A small motor lies in a side pocket of its housing, and this part shuts it in. Take the motor's upright shaft as datum, with x to the rear and z up from the top of its boss. The pocket's opening spans x −17 to 6.2 and z −28.7 to −3.8, with tab slots from x −21.7 to 10.9 and a recess for the motor's lead that reaches x 12.2, at z −22.8 to −12.8. The motor's side lies 2.4 mm inside the housing's face. In the roof, 1.3 mm thick there, a 12.2 mm wide slot runs from the boss to that face. Two 2.2 mm tapping screws arrive from the far side at (−23.8, −19) and (10, −26.4), through sockets 5.1 mm wide and 5 mm deep. The motor's 0.3 N m reaction pushes outward with about 14 N near one end. The next module's wall is 7 mm away. The motor runs warm. The yearly need is 100.

The cover must steady the motor as well as close the hole. It is filament-printed in PETG, for the warmth, and lies on its outer face so that everything inside grows upward. Only the ear starts in the air, as a ledge 1.6 mm wide and 0.6 mm above the bed, and needs support under it.

It stands 3 mm proud, under half of the 7 mm to the next wall, with a 1.4 mm skin inside a 1.8 mm rim. A rectangular rib reaches in to 0.1 mm from the motor's side and takes the 14 N. It is 21.8 mm long, close to the motor's length, which keeps the force of the reaction couple low.

Two 4.8 mm bosses enter the housing's sockets and locate the cover. Their blind 1.9 mm pilot holes take the tapping screws, so no screw shows on the cover's outer face. A tongue 11.8 mm wide fills the roof slot and is hollowed to clear the round boss. An ear laps over the roof at the rear with 0.2 mm of clearance.

CAD program (CadQuery, mm):

```python
"""Servo cover. Shuts the servo in: a rib steadies its side, and a tongue fills the slot in the roof.

The brief's datum, the shaft at the top of the servo's boss, lies at SHAFT. The cover's outer face looks toward -y.
"""

import cadquery as cq

SERVO_L, SERVO_W, SERVO_H = 22.8, 12.2, 28.5
SERVO_REAR, BOSS_D, BOSS_H, GEAR_BUMP = 6, 11.8, 5.5, 1.5
SERVO_MID = SERVO_REAR - SERVO_L / 2
SHAFT = (47.3, 2.5, 50)
TOP = 47.5
HOUSING_NEAR = -6
FIT = 0.2                       # between printed faces that slide together
COVER_T, COVER_SKIN = 3, 1.4
COVER = [(21, 21), (60.5, 21), (60.5, TOP), (24.5, TOP), (18.5, 36), (18.5, 23.5), (21, 23.5)]
COVER_EAR = (55, 5.5, 1.6)      # laps over the roof's rear: its front, reach and height
COVER_SCREWS = [(23.5, 31), (57.3, 23.6)]
COVER_BOSS = (4.8, 5)
PILOT_D = 1.9


def across(y):
    """A workplane at that y, with x to the rear and z up; it extrudes outward, toward -y."""
    return cq.Workplane("XZ", origin=(0, y, 0))


skin, reach = HOUSING_NEAR - COVER_T + COVER_SKIN, SHAFT[1] - SERVO_W / 2 - 0.1
roof = SHAFT[2] - BOSS_H + GEAR_BUMP + FIT

cover = across(HOUSING_NEAR).polyline(COVER).close().extrude(COVER_T).faces("<Y").edges().chamfer(0.6)
hollow = (                      # hollow inside a rim
    across(HOUSING_NEAR)
    .polyline(COVER).close()
    .offset2D(-1.8, "intersection")
    .extrude(COVER_T - COVER_SKIN)
)
cover = cover.cut(hollow)

rib_at = across(skin).center(SHAFT[0] + SERVO_MID, SHAFT[2] - SERVO_H + 12.5)
rib = rib_at.rect(SERVO_L - 1, 19).extrude(skin - reach, combine=False).edges("|Y").fillet(2)
rib_inside = rib_at.rect(SERVO_L - 3.6, 16.4).extrude(skin - reach, combine=False).edges("|Y").fillet(1)
cover = cover.union(rib.cut(rib_inside))

bosses = (
    across(skin)
    .pushPoints(COVER_SCREWS)
    .circle(COVER_BOSS[0] / 2)
    .extrude(skin - HOUSING_NEAR - COVER_BOSS[1])
)
cover = cover.union(bosses)

front, rear, height = COVER_EAR[0], COVER[2][0] - 0.6, TOP + COVER_EAR[2]
ear = (
    across(HOUSING_NEAR - COVER_T + 0.6)
    .polyline([(front, TOP), (rear, TOP), (rear, height), (front + COVER_EAR[2], height)]).close()
    .extrude(-COVER_EAR[1])
)
clearance = (                   # the ear clears the roof
    cq.Workplane("XY", origin=(front, HOUSING_NEAR, TOP))
    .box(rear - front, COVER_EAR[1], FIT, centered=False)
)
cover = cover.union(ear).cut(clearance)

tongue = (
    cq.Workplane("XY", origin=(SHAFT[0], HOUSING_NEAR, roof))
    .box(BOSS_D, 4.5, TOP - roof, centered=(True, False, False))
    .cut(cq.Workplane("XY", origin=(SHAFT[0], SHAFT[1], roof)).circle(BOSS_D / 2 + FIT).extrude(TOP - roof))
)
cover = cover.union(tongue)

pilots = (
    across(HOUSING_NEAR + COVER_BOSS[1])
    .pushPoints(COVER_SCREWS)
    .circle(PILOT_D / 2)
    .extrude(COVER_BOSS[1] + COVER_T - 0.6)
)
result = cover.cut(pilots)
```
